Outer one of two shells round a drone's release hook; they share 613 N.

Datum: beam axis above, X inboard, Y up, Z from the joint face.

- Levers, 8 mm thick, are centred on the joint face; the cam's lobe reaches Z 4. The pawl's tab leaves outboard at Y -54; the hook opens downward.
- Bushes, Ø8 x 4 mm with 0.85 mm flanges: pawl (-23, -54), cam (-2, -54), hook (19, -57). Flange faces at Z 4.15. A screwdriver must reach the Ø6 cam shaft.
- Stop pin Ø6, reaching Z 10, at (39.7, -52.8); dowel Ø3, reaching Z 5, at (-42, -23.5). Both are fixed in the other shell.
- Clamp halves 24 mm apart over both shells; M4 bolts at (±35.5, -23.5). Beam underside: Y -15.
- Cord, 4 to 6 mm, at (-2.5, -86), running along Z and down.
- Electrical socket outside: M2.5 screws from inside at (20, -39) and (26, -39); leads at (33.5, -39), passed in with their 6 x 8 mm plug. Coupled, it lies above the levers at X ±12, Y -27.7 to -19.3, up to Z 1.4.
- Rain, dust. 800 a year.

Three pivots and two pins must line up with the other shell, so all seats are cut in one holding, from the inside. The shell is milled from 6061-T6 and anodised. The clamps fix its thickness at 12 mm.

A room 5 mm deep takes the levers. It leaves a 7 mm wall, in which bush seats 4.7 mm deep keep 2.3 mm of floor. The floor behind the cam has a 6.5 mm hole for the cam shaft's slotted end.

Two tight round holes would jam if the pins' spacing varied. The stop pin therefore places the shell, and the dowel stands in a slot of 3.03 x 3.6 mm that points at it and only prevents turning.

The lower edge has a throat with its roof at Y -76, 10 mm above the cord's seat, which keeps the cord on the shut hook. Six countersunk M2.5 screws close the shells, two of them through posts beside the throat. The socket's screw heads sink into the inner wall, clear of the levers.

A swinging load pulls its cord against the throat's inner edges, at Z 5. Sharp edges can cut it, so these have a 0.3 mm chamfer, milled from the inside with the seats. The cord crosses the other shell's throat too, and that shell's designer is asked for the same chamfer at Z -5.

The part in FreeCAD (millimetres):

```python
"""Hook cheek. The shell on the socket's side."""

import math
import FreeCAD as App
import Part
from FreeCAD import Vector

CLEAR = {2: 2.4, 2.5: 2.9, 3: 3.4, 4: 4.5}  # ISO 273 medium
CAP_SEAT = {2.5: (5, 2.6), 3: (6, 3.1)}  # counterbores for ISO 4762 heads
CSK_D = {2: 4.5, 2.5: 5.6}  # countersinks for ISO 10642 heads
LEAD_IN = 0.4
BEAM_H = 30
PASSAGE_PLAY = 0.4
BOLT_X, BOLT_LOWER = 35.5, -23.5
CASE_HALF, CASE_TOP, CASE_EDGE = 12, -BEAM_H / 2 - PASSAGE_PLAY, 0.8
THROAT_X, THROAT_Y, THROAT_BREAK = (-20, 15), (-100, -70), 0.3  # the throat's inner edges are broken for the cord
CASE_OUTLINE = [(-54, CASE_TOP, 1.5), (-54, -40, 1.5), (-49, -44, 2.2), (-49, -73, 3), (-40, -95, 4), (-16, -95, 4), (-9, -76, 3),
                (4, -76, 3), (11, -95, 4), (58, -95, 5), (58, CASE_TOP, 1.5)]
ROOM_HALF, ROOM_TOP = 5, -30
BAY_X, BAY_TOP = 29, -18  # a bay over the levers takes the harness's plug and its slack
ROOM_OUTLINE = [(-60, -42, 0), (-45, -42, 1), (-45, ROOM_TOP, 2.2), (-BAY_X, ROOM_TOP, 3), (-BAY_X, BAY_TOP, 4.2), (BAY_X, BAY_TOP, 4.2), (BAY_X, ROOM_TOP + 5, 3),
                (BAY_X + 6, ROOM_TOP, 3), (41, ROOM_TOP, 4.2), (41, -48, 3), (54, -58, 4.2), (54, -68, 2.2), (51, -71.5, 2), (51, -77, 2), (54, -80, 2.2),
                (54, -102, 0), (-60, -102, 0), (-60, -73, 0), (-39.5, -73, 3), (-39.5, -65.5, 2), (-45, -61.5, 2.2), (-45, -57, 0.5), (-60, -57, 0)]
POSTS, POST_D = [(-15, -77.5), (9, -75)], 6.8
CASE_SCREWS = POSTS + [(-43.5, -68.5), (54, -74.5), (-48, -24), (52, -24)]
DOWEL_AT = (-42, BOLT_LOWER)
DOWEL_SEAT = 5.7
DOWEL_SLOT = (3.6, 3.03)  # the stop pin places the cheek; the dowel only keeps it from turning, in a slot that points at that pin
CAM_AT, PAWL_AT, HOOK_AT = (-2, -54), (-23, -54), (19, -57)
HOOK_TURN = 70
PAWL_HOLE, HOOK_HOLE, CAM_HOLE = 2.5, 5, 6.5
BUSH_D = 8
BUSH_SEAT = 4.7
HOOK_BACK = 8
STOP_D = 6
STOP_SEAT = 5.7
STOP_ARM = 18


def turned(point, angle, about=(0, 0)):
    """A point given relative to a pivot, swung about it."""
    c, s = math.cos(math.radians(angle)), math.sin(math.radians(angle))
    return about[0] + c * point[0] - s * point[1], about[1] + s * point[0] + c * point[1]


STOP_AT = turned((HOOK_BACK + STOP_D / 2, -STOP_ARM), HOOK_TURN, HOOK_AT)
SOCKET_SCREWS = [(20, -39), (26, -39)]
PIGTAIL_AT, PIGTAIL_HOLE, PIGTAIL_R, PIGTAIL_BREAK = (33.5, -39), (7.4, 9.4), 1.6, 0.4  # the socket's own plug passes this opening in the cheek
UP, DOWN = Vector(0, 0, 1), Vector(0, 0, -1)


def at(z, point):
    """A place on a face that looks up: its point and the way into the material."""
    return Vector(point[0], point[1], z), DOWN


def under(z, point):
    """A place on a face that looks down."""
    return Vector(point[0], point[1], z), UP


def bore(place, d, depth):
    return Part.makeCylinder(d / 2, depth, *place)


def lead_in(place, d, size=LEAD_IN):
    return Part.makeCone(d / 2 + size, d / 2, size, *place)


def countersunk(place, d, depth):
    return [bore(place, CLEAR[d], depth), lead_in(place, CLEAR[d], (CSK_D[d] - CLEAR[d]) / 2)]


def counterbored(place, d, depth):
    return [bore(place, CLEAR[d], depth), bore(place, *CAP_SEAT[d])]


def outline(corners, z=0):
    """A face through corners (x, y, radius)."""
    points = [Vector(x, y, z) for x, y, _ in corners]
    ends, arcs = [], []
    for i, point in enumerate(points):
        radius = corners[i][2]
        if not radius:
            ends.append((point, point))
            arcs.append(None)
            continue
        back = (points[i - 1] - point).normalize()
        ahead = (points[(i + 1) % len(points)] - point).normalize()
        half = back.getAngle(ahead) / 2
        reach = radius / math.tan(half)
        start, end = point + back * reach, point + ahead * reach
        middle = point + (back + ahead).normalize() * (radius / math.sin(half) - radius)
        ends.append((start, end))
        arcs.append(Part.Arc(start, middle, end).toShape())
    edges = []
    for i, arc in enumerate(arcs):
        edges.append(Part.LineSegment(ends[i - 1][1], ends[i][0]).toShape())
        if arc:
            edges.append(arc)
    return Part.Face(Part.Wire(edges))


def edges_at(shape, z):
    return [e for e in shape.Edges if abs(e.CenterOfMass.z - z) < 1e-5]


def rim(shape, z, point, reach):
    """The edges at height z around an opening."""
    centre = Vector(point[0], point[1], z)
    return [e for e in edges_at(shape, z) if e.CenterOfMass.distanceToPoint(centre) < reach]


LOWER_BOLTS = [(s * BOLT_X, BOLT_LOWER) for s in (-1, 1)]


def room():
    """The space between the shells in which the levers move."""
    space = outline(ROOM_OUTLINE).extrude(Vector(0, 0, ROOM_HALF))
    return space.cut([Part.makeCylinder(POST_D / 2, ROOM_HALF, Vector(x, y, 0)) for x, y in POSTS])


def pigtail_opening():
    (x, y), (w, h) = PIGTAIL_AT, PIGTAIL_HOLE
    return outline([(x + i * w / 2, y + j * h / 2, PIGTAIL_R) for i, j in ((-1, -1), (1, -1), (1, 1), (-1, 1))])


DOWEL_SLOT_ANGLE = math.degrees(math.atan2(STOP_AT[1] - DOWEL_AT[1], STOP_AT[0] - DOWEL_AT[0]))


def dowel_slot():
    r = DOWEL_SLOT[1] / 2
    x = DOWEL_SLOT[0] / 2 - r
    sides = [
        Part.LineSegment(Vector(-x, -r, 0), Vector(x, -r, 0)),
        Part.Arc(Vector(x, -r, 0), Vector(x + r, 0, 0), Vector(x, r, 0)),
        Part.LineSegment(Vector(x, r, 0), Vector(-x, r, 0)),
        Part.Arc(Vector(-x, r, 0), Vector(-x - r, 0, 0), Vector(-x, -r, 0)),
    ]
    slot = Part.Face(Part.Wire([side.toShape() for side in sides]))
    slot.Placement = App.Placement(Vector(*DOWEL_AT, 0), App.Rotation(UP, DOWEL_SLOT_ANGLE))
    return slot


def throat_break():
    """The air in the throat next to the room, widened by the chamfer of the throat's inner edges."""
    wall = outline(CASE_OUTLINE, ROOM_HALF).extrude(Vector(0, 0, CASE_HALF - ROOM_HALF))
    wall = wall.makeChamfer(THROAT_BREAK, edges_at(wall, ROOM_HALF))
    air = Part.makeBox(THROAT_X[1] - THROAT_X[0], THROAT_Y[1] - THROAT_Y[0], THROAT_BREAK,
                       Vector(THROAT_X[0], THROAT_Y[0], ROOM_HALF))
    return air.cut(wall)


cheek = outline(CASE_OUTLINE).extrude(Vector(0, 0, CASE_HALF))
cheek = cheek.makeChamfer(CASE_EDGE, edges_at(cheek, CASE_HALF))
cheek = cheek.cut(room())
cheek = cheek.cut(throat_break())

holes = []
for point, d in ((PAWL_AT, PAWL_HOLE), (HOOK_AT, HOOK_HOLE), (CAM_AT, CAM_HOLE)):
    place = under(ROOM_HALF, point)
    holes += [bore(place, BUSH_D, BUSH_SEAT), lead_in(place, BUSH_D), bore(place, d, CASE_HALF)]
place = under(ROOM_HALF, STOP_AT)
holes += [bore(place, STOP_D, STOP_SEAT), lead_in(place, STOP_D)]

cheek = cheek.cut(dowel_slot().extrude(Vector(0, 0, DOWEL_SEAT)))
cheek = cheek.makeChamfer(LEAD_IN, rim(cheek, 0, DOWEL_AT, DOWEL_SLOT[0] / 2))
cheek = cheek.cut(pigtail_opening().extrude(Vector(0, 0, CASE_HALF)))
cheek = cheek.makeChamfer(PIGTAIL_BREAK, rim(cheek, ROOM_HALF, PIGTAIL_AT, math.hypot(*PIGTAIL_HOLE) / 2))

for point in SOCKET_SCREWS:
    holes += counterbored(under(ROOM_HALF, point), 2.5, CASE_HALF)
for point in CASE_SCREWS:
    holes += countersunk(at(CASE_HALF, point), 2.5, CASE_HALF)
for point in LOWER_BOLTS:
    holes.append(bore(at(CASE_HALF, point), CLEAR[4], CASE_HALF))
for hole in holes:
    cheek = cheek.cut(hole)

result = cheek.removeSplitter()
Part.show(result)
```
